Gas for a 7.9 kW burner, natural gas at 20 mbar, must pass from a copper pipe below a steel deck into a stainless manifold standing on it. The manifold's underside is level with the deck's top and has a 12 mm hole that opens into its gas gallery 4 mm up; deck and bearer together are 4.2 mm thick, with a 27 mm hole on the same axis. The pipe is 8 mm outside and 6 mm inside, comes from straight below, and ends in a standard M12x1 compression nut, 14 mm across flats, with an olive for a 24° cone. The joint has to be gas-tight, to stand the heat of the burner and the tightening of the nut, and a spanner must reach it from below. We build 600 machines a year.

Turned 304 suits this part: it welds to the stainless manifold, and every surface is round about one axis.

An 11.8 mm spigot, 3 mm long, centres it in the manifold's hole, and the 18 mm shoulder gives the tight weld its seat. The body passes the deck with 4.5 mm to spare all round.

The body is 22 mm long, so the thread begins 17.8 mm below the bearer. The tightened nut's upper end is about 21 mm below it, which leaves room for a spanner. The M12x1 thread is 12 mm long including a 2 mm relief. Its mouth has the 24° cone, 9.5 mm wide, and then an 8.1 mm socket that guides the pipe to 6 mm depth.

The 6 mm bore continues the pipe's. Gas at 0.23 l/s moves at 8 m/s there; its dynamic pressure is about 25 Pa of the 2,000 Pa supplied.

The part in FreeCAD (millimetres):

```python
"""Burner inlet."""

import FreeCAD as App
import Part
from FreeCAD import Vector
from math import radians, tan

INLET_D = 18
INLET_L = 22
INLET_SPIGOT = 3
PIPE_D = 8
PORT_D = 12
PORT_L = 12
PIPE_IN = 6
CONE_D, CONE_ANGLE = 9.5, 24  # the port's seat for the olive, DIN 3861 LL 8
CONE_L = (CONE_D - PIPE_D - 0.1) / 2 / tan(radians(CONE_ANGLE / 2))


def half_section(corners):
    """Half the section of a round piece, from corners (radius, z)."""
    points = [Vector(r, 0, z) for r, z in corners]
    return Part.Face(Part.makePolygon(points + points[:1]))


def threaded_end(tip, shoulder, d, pitch):
    """Corners (radius, z) from a thread's chamfered tip to the relief at its shoulder."""
    way = 1 if shoulder > tip else -1
    root = d / 2 - 0.75 * pitch
    return [(root, tip), (d / 2, tip + way * 0.75 * pitch), (d / 2, shoulder - way * 2), (root, shoulder - way * 2), (root, shoulder)]


INLET_END = -INLET_L - PORT_L
INLET_SPIGOT_R, INLET_BORE = PORT_D / 2 - 0.1, 6


def port_socket():
    """The room in a compression port, from its mouth at z = 0 upward: the olive's cone, then the tube's socket."""
    r = PIPE_D / 2 + 0.05
    section = half_section([(0, 0), (CONE_D / 2, 0), (r, CONE_L), (r, PIPE_IN), (0, PIPE_IN)])
    return section.revolve(Vector(0, 0, 0), Vector(0, 0, 1), 360)


outside = [*threaded_end(INLET_END, -INLET_L, PORT_D, 1), (INLET_D / 2, -INLET_L), (INLET_D / 2, 0), (INLET_SPIGOT_R, 0), (INLET_SPIGOT_R, INLET_SPIGOT)]
section = half_section([(0, INLET_END), *outside, (0, INLET_SPIGOT)])
inlet = section.revolve(Vector(0, 0, 0), Vector(0, 0, 1), 360)
inlet = inlet.cut(Part.makeCylinder(INLET_BORE / 2, INLET_SPIGOT - INLET_END, Vector(0, 0, INLET_END)))
inlet = inlet.cut(port_socket().translated(Vector(0, 0, INLET_END)))

result = inlet
Part.show(result)
```
